A finger ring on a trumpet slide needs a foot to join it to the slide's tube. The same foot serves two slides, so we need 6,000 a year.

Datum: the tube's axis, at the ring's centre. The tube is 13.5 mm outside. The ring is 26 mm outside and 5 mm wide; its hole faces across the tube and its centre stands 20.75 mm from the tube's axis. On one slide the tube ends 10 mm from the datum, on the side toward the valves, and the foot must not overhang it.

The ring is brazed to the foot first; the foot is then soft-soldered to the thin tube. A finger pushes or pulls with up to 50 N along the tube, at the ring's centre. Fingers rest against it, so no sharp edges.

Soft solder is weak, so the foot spreads the load. It is a leaf 8 mm wide and 1.2 mm thick, hollowed to the 13.5 mm tube. It reaches 9 mm toward the tube's end and 11 mm the other way, about 20 mm in all. Its shoulders are rounded, and each tip has a 2 mm radius: without it the leaf would be 22 mm long and end in two sharp points of about 85°, which fingers can touch. The finger's 50 N at 14 mm from the tube's surface loads the solder to about 2 MPa.

On top a cradle 9 mm long and 4 mm wide is hollowed to the ring's 13 mm radius. The braze there sees 50 x 13 / 54 mm³, about 12 MPa.

Two crossing hollows on a thin leaf would be slow to machine, so I cast the foot by lost wax in CC754S brass. A slide in the wax die forms the tube's hollow. Tumbling softens the edges before silver plating.

The part in FreeCAD (millimetres):

```python
"""Ring foot."""

import FreeCAD as App
import Part
from FreeCAD import Vector

OUTER = 13.5
RING = 26
FLANGE_T = 1.2
FLANGE_W = 8


def flange(y0, y1):
    """A leaf-shaped foot that lies on the tube."""
    tip, side = (y1 - y0) / 5, FLANGE_W / 2
    start, length, axis = Vector(0, y0 - 1, 0), y1 - y0 + 2, Vector(0, 1, 0)
    wall = Part.makeCylinder(OUTER / 2 + FLANGE_T, length, start, axis).cut(
        Part.makeCylinder(OUTER / 2, length, start, axis)
    )
    wall = wall.rotated(Vector(0, 0, 0), axis, 180)  # keeps the seam off the foot

    points = [(y0, 0), (y0 + tip, -side), (y1 - tip, -side), (y1, 0), (y1 - tip, side), (y0 + tip, side)]
    outline = Part.makePolygon([Vector(0, y, z) for y, z in points + points[:1]])
    leaf = Part.Face(outline).extrude(Vector(20, 0, 0))

    shoulders = [e for e in leaf.Edges if e.BoundBox.XLength > 19 and abs(e.CenterOfMass.z) > side - 0.01]
    leaf = leaf.makeFillet(1.5 * tip, shoulders)
    tips = [e for e in leaf.Edges if e.BoundBox.XLength > 19 and abs(e.CenterOfMass.z) < 0.01]
    leaf = leaf.makeFillet(2, tips)  # fingers touch the tips; each ends 1 mm short of y0 or y1
    return leaf.common(wall)


RING_FOOT, RING_X, CRADLE = (-12, 10), OUTER / 2 + 1 + RING / 2, (9, 4)

ring = Part.makeCylinder(RING / 2, FLANGE_W, Vector(RING_X, 0, -FLANGE_W / 2))

cradle = Part.makeBox(
    FLANGE_T * 1.5,
    CRADLE[0],
    CRADLE[1],
    Vector(OUTER / 2 + FLANGE_T - FLANGE_T * 1.5 / 2, -CRADLE[0] / 2, -CRADLE[1] / 2),
)

result = cradle.fuse(flange(*RING_FOOT)).cut(ring).removeSplitter()
Part.show(result)
```
